A portal rolls front to back on two rails, one at each side of a welded base. Between each rail's feet and the frame we need a bearer that lets the rail be aligned, since the frame is not machined.

Datum: the rail's centre line, at the middle of the base's depth of 1920 mm.

- Feet: four, at -782.5, -257.5, 267.5 and 792.5 mm along the rail, each with M8 screws 40 mm to either side. They must be able to shift lengthwise while being set.
- Frame below: 10 mm holes for M8 at 600 mm to front and back, on the centre line and 40 mm inboard.
- The feet stand 40 mm above the frame, level with the deck's own bars, which begin 60 mm inboard.
- Load on one side: 0.8 kN down, and up to 1.3 kN up during a shot.
- Wet with meltwater.
- Two a machine, 60 a year.

Screws come from above in two rows 80 mm apart, and from below on the centre line and 40 mm beside it. A slotted 40-series profile, three cells wide and one high, has slots at -40, 0 and 40 mm on both faces. It meets every row without a single drilled hole, and its 40 mm height is the one asked for.

The slots give the alignment lengthwise only: nuts slide, so the feet are set to the rail and not to the frame. Sideways, the piece shifts 1 mm each way on its M8 screws in the frame's 10 mm holes, while the deck's bars are still loose. In height it corrects nothing and follows the unmachined frame, so the rail must be levelled with shims between its feet and this piece before the feet are screwed tight.

The length is 1910 mm, 5 mm short of the base at each end. The piece reaches 60 mm inboard, just up to the deck's bars.

A steel bar of this size would need twelve tapped or drilled holes, and would rust. The 6063-T6 profile is only sawn and anodised.

The part in build123d (millimetres):

```python
"""Bed."""

from functools import cache
from build123d import *

CELL, SLOT_W, SLOT_LIP, SLOT_DEPTH, CORE_D = 40, 8.2, 4.3, 12.2, 6.8  # 40-series profile, slot 8
BASE_D = 1920
RIGHT = (1, 0, 0)
BOTH = (-1, 1)
CUT = Mode.SUBTRACT


def mirrored(points):
    """The right half of an outline, and its left half."""
    return [*points, *[(-p[0], *p[1:]) for p in reversed(points)]]


@cache
def slotted_section(wide, high):
    """A 40-series profile of so many cells."""
    xs, ys = ([CELL * (k - (n - 1) / 2) for k in range(n)] for n in (wide, high))
    w, h = wide * CELL / 2, high * CELL / 2
    slot = mirrored([(4.8, -SLOT_DEPTH), (10, -7), (10, -SLOT_LIP), (SLOT_W / 2, -SLOT_LIP), (SLOT_W / 2, 1)])
    void = mirrored([(7.5, -17.5), (7.5, -12), (13, -6.5), (13, 6.5), (7.5, 12), (7.5, 17.5)])
    with BuildSketch(Plane.YZ) as section:
        RectangleRounded(2 * w, 2 * h, 3)
        with Locations(*[Location((x, s * h), 90 - 90 * s) for x in xs for s in BOTH], *[Location((s * w, y), -90 * s) for y in ys for s in BOTH]):
            Polygon(*slot, align=None, mode=CUT)
        with GridLocations(CELL, CELL, wide, high):
            Circle(CORE_D / 2, mode=CUT)
        with GridLocations(2 * w - 10, 2 * h - 10, 2, 2):
            Rectangle(5, 5, mode=CUT)
        if wide > 1:
            with Locations(*[Location((x - CELL / 2, y), 0) for x in xs[1:] for y in ys], *[Location((x, y - CELL / 2), 90) for x in xs for y in ys[1:]]):
                Polygon(*void, align=None, mode=CUT)
        if high > 1:
            Rectangle(26, 26, mode=CUT)
    return section.sketch


def slotted(length, wide, high):
    extrude(slotted_section(wide, high).moved(Pos(-length / 2, 0, 0)), length, dir=RIGHT)


length = BASE_D - 10
wide = 3
high = 1

with BuildPart() as p:
    slotted(length, wide, high)

result = p.part
```
